Two of these, 61 mm apart inside, form the ends of a small robot's fork carriage. Datum: the upper pivot, (forward, up), mm.

- **Pivots:** at (0, 0) and (27.1, -23.6). Each takes a bush with a 4.02 spigot, 2.6 long. The carriage stays level while it swings.
- **Cross plate:** 3 thick, between 43.1 and 46.1 forward. At each end it has a tab 4 high at height -18, and a nut for an M3 x 12 screw at height -25.

The pallet weighs 50 g. A knock on the fork can put 150 N on one pivot.

At the lowest position the floor is at -32.4. The robot's side plate lies in the same plane: 6.2 is free behind the line through the pivots, and 6.7 round the upper pivot at the top of the stroke.

Six thousand a year.

Space behind the pivots decides this part. The arm between them is 9.5 wide, half of it on each side of the pivot line, so almost 1.5 stays free at the lowest position and 2 at the top.

It is a flat profile with no handed features, cut by laser from 3 mm aluminium 6082-T6, and the same piece fits left and right. The pivot holes are reamed to 4 H7 for the pressed bushes. Round each hole at least 2.75 of material remains. A 150 N knock shears it with about 150 / (2 × 2.75 × 2.6) = 10 MPa.

Bending in the arm rules out acrylic. Square to it, 150 N on the upper pivot acts 33 from where the foot begins, and gives 150 × 33 / (3 × 9.5² / 6) = 110 MPa; acrylic breaks at about 70, while 6082-T6 yields only at about 250. Each piece weighs about 5 g, 3 more than in acrylic, which is little beside the 50 g pallet.

From the lower pivot a foot runs forward, its underside at -30.2, which leaves about 2 above the floor. The foot is 12 high and steps up to nearly 18 at the front, where it needs room for the cross plate's mortise above the screw hole. Tab and screw together stop the cross plate from turning.

CAD program (FreeCAD, mm):

```python
"""Carriage side: x forward from the wheel axle, y up from the floor, with the fork near the bottom of its stroke.

The brief's upper pivot is ROD_AT, here at (89.9, 36.5), and its lower one is CARRIAGE_PIVOT.
UPPER_PIVOT and LOWER_PIVOT are the other ends of the links, on the robot.
"""

import FreeCAD as App
import Part
from FreeCAD import Vector

T = 3                       # of every plate; this one is aluminium 6082-T6, as a knock would break an acrylic arm
PLAY = 0.2                  # of a tab in its mortise
RELIEF = 0.3
M3_HOLE = 3.2
LINK_L = 36
LINK_ANGLE = -17
UPPER_PIVOT, LOWER_PIVOT = Vector(55.5, 47, 0), Vector(82.6, 23.4, 0)
LINK = App.Rotation(Vector(0, 0, 1), LINK_ANGLE).multVec(Vector(LINK_L, 0, 0))
ROD_AT, CARRIAGE_PIVOT = UPPER_PIVOT + LINK, LOWER_PIVOT + LINK
PIVOT_HOLE = 4
CARRIAGE_ARM_W, CARRIAGE_FRONT, CARRIAGE_BOTTOM, CARRIAGE_TOP = 9.5, 138.5, 6.3, 24
CARRIAGE_STEP = (128.5, 18.5)
CROSS_Y = 133
CROSS_SCREW = 11.5
CROSS_TAB = (18.5, 4)       # height and length


def mortise(x, y, length, width):
    l, w = length + PLAY, width + PLAY
    hole = Part.makeBox(l, w, T, Vector(x - l / 2, y - w / 2, 0))
    reliefs = [Part.makeCylinder(RELIEF, T, Vector(x + i * (l - RELIEF) / 2, y + j * (w - RELIEF) / 2, 0))
               for i in (-1, 1) for j in (-1, 1)]
    return hole.multiFuse(reliefs).removeSplitter()


way = (CARRIAGE_PIVOT - ROD_AT).normalize()
half = Vector(-way.y, way.x, 0) * (CARRIAGE_ARM_W / 2)
upper, lower = ROD_AT + half, ROD_AT - half
step_y, step_z = CARRIAGE_STEP
knee = upper + way * ((step_z - upper.y) / way.y)
heel = lower + way * ((CARRIAGE_BOTTOM - lower.y) / way.y)

# x, y, radius
corners = [(heel.x, heel.y, 4), (CARRIAGE_FRONT, CARRIAGE_BOTTOM, 1), (CARRIAGE_FRONT, CARRIAGE_TOP, 1),
           (step_y, CARRIAGE_TOP, 1.5), (step_y, step_z, 1), (knee.x, knee.y, 2)]
sides = Part.makePolygon([lower] + [Vector(x, y, 0) for x, y, radius in corners] + [upper])
end = Part.Arc(upper, ROD_AT - way * (CARRIAGE_ARM_W / 2), lower).toShape()
plate = Part.Face(Part.Wire(sides.Edges + [end])).extrude(Vector(0, 0, T))
for x, y, radius in corners:
    middle = Vector(x, y, T / 2)
    plate = plate.makeFillet(radius, [e for e in plate.Edges if (e.CenterOfMass - middle).Length < 0.01])

for pivot in (ROD_AT, CARRIAGE_PIVOT):
    plate = plate.cut(Part.makeCylinder(PIVOT_HOLE / 2, T, pivot))
plate = plate.cut(Part.makeCylinder(M3_HOLE / 2, T, Vector(CROSS_Y + T / 2, CROSS_SCREW, 0)))
plate = plate.cut(mortise(CROSS_Y + T / 2, CROSS_TAB[0], T, CROSS_TAB[1]))

result = plate
Part.show(result)
```
